- Carries the last electrical socket and the air distributor on a robot's wrist. From there, coiled lines hang to the tool.
- Datum: the wrist pivot; x forward, y left, z up.
- Support: a flat cast face at y = -84, free from x = 260 to 350 and z = 60 to 165.
- The backs of both units lie in the plane x = 440. The socket is centred at y = -20, z = 122, the distributor at y = 60, z = 82. Each has two M6 threads 44 mm apart in y. The distributor's outlets must hang free below.
- A motor fills x = 205 to 315, y = -55 to 75 with its sockets, up to z = 38. It must lift straight out with the bracket in place.
- Units weigh 0.8 kg together; allow 150 N of pull from the lines in any direction.
- Dust and damp. 600 a year.

The support faces sideways and the units face forward, so the simplest shape is an angle: one laser-cut strip, bent once. One leg lies on the cast face from x = 298. The other crosses in front of the motor at x = 435 to 440. No part of the bracket lies over the motor, so it lifts straight out.

The strip is 5 mm thick and 100 mm high, from z = 62 to 162. A pull of 150 N on the distributor, about 140 mm from the fixed leg, gives 21 N m. On 417 mm³ that is 50 MPa. At the screws, where two 9 mm holes leave 342 mm³, a pull slanting back and to the left has an arm of about 200 mm. That gives 30 N m and 88 MPa, still modest for S235 steel.

The lower edge at z = 62 leaves the distributor's outlets hanging below the plate, so hoses plug in from underneath. Two M8 screws, 55 mm apart in height, hold the bracket, and four 6.6 mm holes take the units. The inside bend radius equals the thickness. Zinc plating protects it.

CAD program (CadQuery, mm):

```python
"""Hose bracket."""

import cadquery as cq

CLEAR = {3: 3.4, 4: 4.5, 5: 5.5, 6: 6.6, 8: 9, 10: 11, 12: 13.5, 14: 15.5, 16: 17.5, 20: 22, 24: 26}
HORN_IN = -84

BRACKET_SCREWS = [(315, 85), (315, 140)]
COVER_T = 5
BRACKET_X, BRACKET_Y, BRACKET_Z = (298, 440), 105, (62, 162)
TOOL_SOCKET_AT, MANIFOLD_AT = (-20, 122), (60, 82)
BRACKET_HOLES = [(y + s * 22, z) for y, z in (TOOL_SOCKET_AT, MANIFOLD_AT) for s in (1, -1)]

(x0, x1), (z0, z1), y, t = BRACKET_X, BRACKET_Z, HORN_IN, COVER_T

bracket = (
    cq.Workplane("XY", origin=(0, 0, z0))
    .polyline([(x0, y), (x1, y), (x1, BRACKET_Y), (x1 - t, BRACKET_Y), (x1 - t, y + t), (x0, y + t)])
    .close()
    .extrude(z1 - z0)
)

# The bend, inside and outside
bracket = bracket.edges("|Z").edges(cq.selectors.NearestToPointSelector((x1 - t, y + t, (z0 + z1) / 2))).fillet(t)
bracket = bracket.edges("|Z").edges(cq.selectors.NearestToPointSelector((x1, y, (z0 + z1) / 2))).fillet(2 * t)

# Screw holes in both legs
bracket = (
    bracket.copyWorkplane(cq.Workplane("XZ", origin=(0, y, 0)))
    .pushPoints(BRACKET_SCREWS)
    .hole(CLEAR[8], t)
    .copyWorkplane(cq.Workplane("YZ", origin=(x1, 0, 0)))
    .pushPoints(BRACKET_HOLES)
    .hole(CLEAR[6], t)
)

result = bracket
```
